Needed: a closure for the gear case that drives a floor robot's brush roller, which also steadies the gears' free ends. Sizes are from the motor's axis at the back of the case.

1. The rim lies 14 mm out, on a 2 mm wall. Its outline is drawn round circles of radius 15.5 at the motor and 11.6 at the output gear, 44.1 along.
2. Bosses for 2.2 mm countersunk screws: 20.5 along, 12.6 to each side; 36.5 along, 11 to each side.
3. Two fixed pins, 2 × 16 mm, end 16 out at 13.5 and 26.7 along. Their gears end 13.8 and 13.3 out, the second in a 7.6 mm hub. When the roller jams, the second pin brings 37 N to the cover.
4. The output gear runs in a bush at the back of the case. Its outer end, a 9.2 mm hub, has a 3.15 mm bore, open from 10.4 to 13.3 out, and needs support there: 24 N when the roller jams.
5. A wheel's well leaves 18.3 mm of room from the back of the case.
6. Hair must stay out. 50,000 a year.

The second gear pin brings the larger load, 37 N, but it is held at both ends and presses its socket with only 37 / (2 × 2) = 9 MPa. The load that matters is the 24 N at the output gear. I support it on a steel pin, 3 × 6 mm, pressed 3 mm deep into the cover. The other half of the pin reaches into the gear's bore. With the load 3.3 mm from the middle of the socket, its edge sees about 24 / 9 + 6 × 79 / 27 = 20 MPa, roughly half of what ABS stands, and only in a jam.

A through hole would let hair in and the pin out, so the socket is blind. Its boss ends 17.8 mm from the back of the case, 0.5 mm inside the room.

The rest is a 2 mm moulded plate with four countersunk holes. The two gear pins end in blind sockets closed by 0.8 mm. Rings 0.5 mm high round the second of them and round the output pin carry the gears' hubs. The gear pins, with 0.04 mm of play in their sockets, place the cover; a 1.5 mm spigot at the motor end, 0.15 mm clear of the case's wall, enters after them and only backs the joint against hair, where no screw is near.

The gear pins' sockets end 16.6 mm out, 0.6 mm beyond the pins. A stock 16 mm pin may be 0.5 mm too long: in a socket that ended at 16 mm it would hold the cover that far off the rim and let hair in. The sockets' caps reach 17.4 mm, which is still 0.9 mm inside the room.

CAD program (CadQuery, mm):

```python
"""Roller gear cover."""

import math
import cadquery as cq

WALL = 2
SMALL_BOSS = 5
SMALL_CLEAR = 2.4
PRESS = 0.04
CASE_RIM = 14
CASE_TOP = 16
PIN_D = 2
PIN_CAP = 0.8
PIN_ROOM = 0.6  # beyond the gears' pins, which may be 0.5 too long
STUB_D = 3
STUB_SEAT = 3
PINION_Z = 12
FIRST_Z = 42
IDLER_Z = 32
ROLLER_GEAR_Z = 26
GATE_ROOM, HUB_D, OUTPUT_HUB_D = 0.5, 7.6, 9.2  # a hub's gated face runs on a raised ring, inside which the gate's vestige turns freely
FINE = 0.5
MIDDLE = 0.6
FIRST_X = FINE * (PINION_Z + FIRST_Z) / 2
IDLER_X = FIRST_X + MIDDLE * (PINION_Z + IDLER_Z) / 2
ROLLER_L = IDLER_X + MIDDLE * (IDLER_Z + ROLLER_GEAR_Z) / 2
ROLLER_CASE_SCREWS = [(20.5, 12.6), (20.5, -12.6), (36.5, 11), (36.5, -11)]

rim = cq.Workplane("XY", origin=(0, 0, CASE_RIM))
top = cq.Workplane("XY", origin=(0, 0, CASE_TOP))
underside = cq.Workplane(cq.Plane(origin=(0, 0, CASE_RIM), xDir=(1, 0, 0), normal=(0, 0, -1)))


def roller_case_outline(by=0):
    """A band drawn tight round the case's two end circles."""
    r0, r1 = 15.5 + by, 11.6 + by
    c = (r0 - r1) / ROLLER_L
    s = math.sqrt(1 - c * c)
    return (
        rim.moveTo(r0 * c, r0 * s)
        .threePointArc((-r0, 0), (r0 * c, -r0 * s))
        .lineTo(ROLLER_L + r1 * c, -r1 * s)
        .threePointArc((ROLLER_L + r1, 0), (ROLLER_L + r1 * c, r1 * s))
        .close()
    )


def thrust_ring(d, x):
    return rim.center(x, 0).circle(d / 2).circle(d / 2 - 0.9).extrude(-GATE_ROOM)


pins = [(FIRST_X, 0), (IDLER_X, 0)]

spigot = (
    roller_case_outline(-WALL - 0.15).extrude(-1.5)
    .cut(roller_case_outline(-WALL - 1.35).extrude(-1.5))
    .intersect(rim.center(-9, 0).rect(22, 40).extrude(-1.5))
)

cover = (
    roller_case_outline().extrude(CASE_TOP - CASE_RIM)
    .union(rim.pushPoints(ROLLER_CASE_SCREWS).circle((SMALL_BOSS + 1) / 2).extrude(CASE_TOP - CASE_RIM))
    .union(spigot)
)

# countersunk screw holes
cover = (
    cover.copyWorkplane(top)
    .pushPoints(ROLLER_CASE_SCREWS)
    .cskHole(SMALL_CLEAR, SMALL_CLEAR + 2, 90)
)

# Blind holes in a cover, which keep the gears' pins in.
cover = (
    cover.union(top.pushPoints(pins).circle(4.4 / 2).extrude(PIN_ROOM + PIN_CAP))
    .union(thrust_ring(HUB_D, IDLER_X))
    .copyWorkplane(underside)
    .pushPoints(pins)
    .cskHole(PIN_D + 0.04, PIN_D + 0.04 + 2 * 0.3, 90, depth=CASE_TOP + PIN_ROOM - CASE_RIM)
)

# A blind hole with its boss, for the short pin that steadies an output gear.
cover = (
    cover.union(top.center(ROLLER_L, 0).circle(7 / 2).extrude(STUB_SEAT + PIN_CAP - WALL))
    .union(thrust_ring(OUTPUT_HUB_D, ROLLER_L))
    .copyWorkplane(underside)
    .pushPoints([(ROLLER_L, 0)])
    .cskHole(STUB_D - PRESS, STUB_D - PRESS + 2 * 0.2, 90, depth=STUB_SEAT)
)

result = cover
```
